On the deck of a small spacecraft model we want two electronics boxes that look finned for cooling. They do nothing, but they must sit square to the radius without being lined up by eye.

The deck is 1 mm sheet with a slot for each box, 2.2 mm along the radius and 6.2 mm across it. From the slot's centre, keep within 3.5 mm either way along the radius and 4.5 mm across it; other parts stand beyond. Up to 15 mm above the deck is free, and 2 mm below it.

They are glued down and only brushed by fingers. Black, to match the other instruments. Volume: 48 a year.

Fins less than a millimetre wide on a box this small are slow to mill, so I print it in black resin with the fins up, where they need no support.

The body is 6 x 8 mm and 3 mm high, with its long side across the radius, like the slot. Its upright edges are rounded to 0.8 mm. On top stand four ribs, 0.8 mm wide and high, at a pitch of 1.8 mm. The 1 mm gaps between them stay open in print and can be seen at arm's length.

A tenon of 2 x 6 mm under the box enters the slot with 0.2 mm of play and turns the box square by itself. It is 1.3 mm long: the last 0.3 mm is a chamfer that leads it in and ends up below the sheet, so the full section fills the slot. Glue goes under the flat base, which covers the slot on all sides.

The part in FreeCAD (millimetres):

```python
"""Equipment box."""

import FreeCAD as App
import Part
from FreeCAD import Vector

LEAD_IN = 0.3
DECK_T = 1
TENON_L, TENON_W = 6, 2  # under each instrument that must point one way
BOX_BODY = (6, 8, 3)
BOX_RIBS = 4
BOX_RIB = 0.8
BOX_RIB_PITCH = 1.8


def make_tenon(depth):
    """Stands under an instrument, along y, with a lead-in."""
    tenon = Part.makeBox(TENON_W, TENON_L, depth, Vector(-TENON_W / 2, -TENON_L / 2, -depth))
    bottom = [e for e in tenon.Edges if abs(e.CenterOfMass.z + depth) < 1e-6]
    return tenon.makeChamfer(LEAD_IN, bottom)


length, width, height = BOX_BODY
box = Part.makeBox(length, width, height, Vector(-length / 2, -width / 2, 0))
box = box.makeFillet(BOX_RIB, [e for e in box.Edges if e.BoundBox.ZLength > height / 2])

rib_length = length - 2 * BOX_RIB
ribs = []
for i in range(BOX_RIBS):
    y = (i - (BOX_RIBS - 1) / 2) * BOX_RIB_PITCH
    corner = Vector(-rib_length / 2, y - BOX_RIB / 2, height)
    ribs.append(Part.makeBox(rib_length, BOX_RIB, BOX_RIB, corner))

result = box.multiFuse(ribs + [make_tenon(DECK_T + LEAD_IN)]).removeSplitter()
Part.show(result)
```
